- Keeps tools off two live screw terminals on the right side of a server supply, and lets a technician see them.
- Datum: case front lower left corner; x right, y back, z up; mm.
- Goes on from the right, by hand, over a plastic barrier: z 15.9 to 17.7, y 4.5 to 35, outer edge x 66.8. Notches in its upper face, 0.6 deep, 4.1 wide, x 61.4 to 63.6, at y 10 and 27.
- Outside limit x 68, since the unit slides in a slot.
- Lugs 12 wide at z 9.3 and 24.3 reach x 61.3; screw heads, 9 across at y 12.5, reach x 66.8.
- Cables enter from the front.
- Opening: floor top z 0.8, steel edges at z 31.5 and y 35.3.
- Up to 72 V; 50,000 a year.

The terminals must stay visible, so the material is clear polycarbonate, V0 grade, injection moulded. Between the barrier's edge and the slot limit there is 1.2, and that becomes the wall's thickness. With the thickest lugs the screw heads just reach its inner face, so there is nothing to spare.

Two clips straddle the barrier, each with arms 1.1 thick. They reach 0.5 over the lugs' edges, so they end at x 61.4, 0.1 above the thickest lug. A 0.4 barb on the upper arm drops into the notch and is ramped both ways, so the cover pulls off as well as on. Windows through the wall behind the barbs let the mould form them without slides.

A 1.2 floor runs under the lower lug and separates it from the steel. The front edge is set back to y 4.5 for the cables. That side stays open, so the feed has to be off while anyone works there.

The part in FreeCAD (millimetres):

```python
"""Terminal cover."""

import math

import FreeCAD as App
import Part
from FreeCAD import Vector

W = 68
T = 0.8  # top of the case's steel floor
GAP = 0.25
WINDOW_Y = 35.3
BAR_X = 57.2
BAR_T = 1.5
BAR_FRONT = 4.5
POLE_Z = (9.3, 24.3)
BARRIER_Z = sum(POLE_Z) / 2
BARRIER_T = 1.8
BLOCK_TOP = 30.6
CLEAR_T, CLIP_Y, CLIP_W, CLIP_T = 1.2, (10, 27), 3.5, 1.1
BARB_X, BARB, BARB_L = 63.6, 0.4, 2.2  # the clips end above the lugs


def tapered_block(base, width, height, length, taper):
    """Block centred on base, width along Y and height along Z, that narrows towards -X."""
    y, z = width / 2, height / 2
    shrink = length * math.tan(math.radians(taper))
    block = Part.makeWedge(
        -y, 0, -z, -z + shrink, -y + shrink,
        y, length, z, z - shrink, y - shrink,
    )
    block.Placement = App.Placement(base, App.Rotation(Vector(0, 0, 1), 90))
    return block


def clip_windows(x):
    """Windows that widen from x to the outer face."""
    grow = 2 * (W - x) * math.tan(math.radians(0.6))
    return [
        tapered_block(Vector(W, y, BARRIER_Z), CLIP_W + GAP + grow, BARRIER_T + grow, W - x, 0.6)
        for y in CLIP_Y
    ]


inside, end, floor, tip = W - CLEAR_T, WINDOW_Y - 0.3, T + CLEAR_T, BARB_X - BARB_L
z0, z1 = BARRIER_Z - BARRIER_T / 2, BARRIER_Z + BARRIER_T / 2

outline = [
    (0.5, T), (end, T), (end, BLOCK_TOP), (0.5, BLOCK_TOP),
    (BAR_FRONT, BLOCK_TOP - 4), (BAR_FRONT, floor + 2), (2.5, floor), (0.5, floor),
]
wire = Part.makePolygon([Vector(inside, y, z) for y, z in outline + outline[:1]])
cover = Part.Face(wire).extrude(Vector(CLEAR_T, 0, 0))
corners = [
    e for e in cover.Edges
    if e.BoundBox.XLength > CLEAR_T / 2 and abs(e.Vertexes[0].Y - BAR_FRONT) < 0.01
]
cover = cover.makeFillet(1, corners)

# floor, under the lower lug
cover = cover.fuse(tapered_block(
    Vector(inside, (0.5 + end) / 2, (T + floor) / 2),
    end - 0.5, floor - T, inside - (BAR_X + BAR_T + 0.2), 0.5,
))

# clips on the barrier
for y in CLIP_Y:
    cover = cover.fuse(tapered_block(
        Vector(inside, y, BARRIER_Z), CLIP_W, BARRIER_T + 2 * CLIP_T, inside - tip, 0.6
    ))

# their mouth, and a barb that is ramped both ways
mouth = [
    (BARB_X, z0), (BARB_X, z1), (BARB_X - BARB, z1 - BARB),
    (BARB_X - BARB - 0.3, z1 - BARB), (tip, z1 + 0.1), (tip, z0 - 0.2), (tip + 1, z0),
]
for y in CLIP_Y:
    wire = Part.makePolygon([Vector(x, y - CLIP_W / 2, z) for x, z in mouth + mouth[:1]])
    cover = cover.cut(Part.Face(wire).extrude(Vector(0, CLIP_W, 0)))

for window in clip_windows(BARB_X):
    cover = cover.cut(window)

result = cover.removeSplitter()
Part.show(result)
```
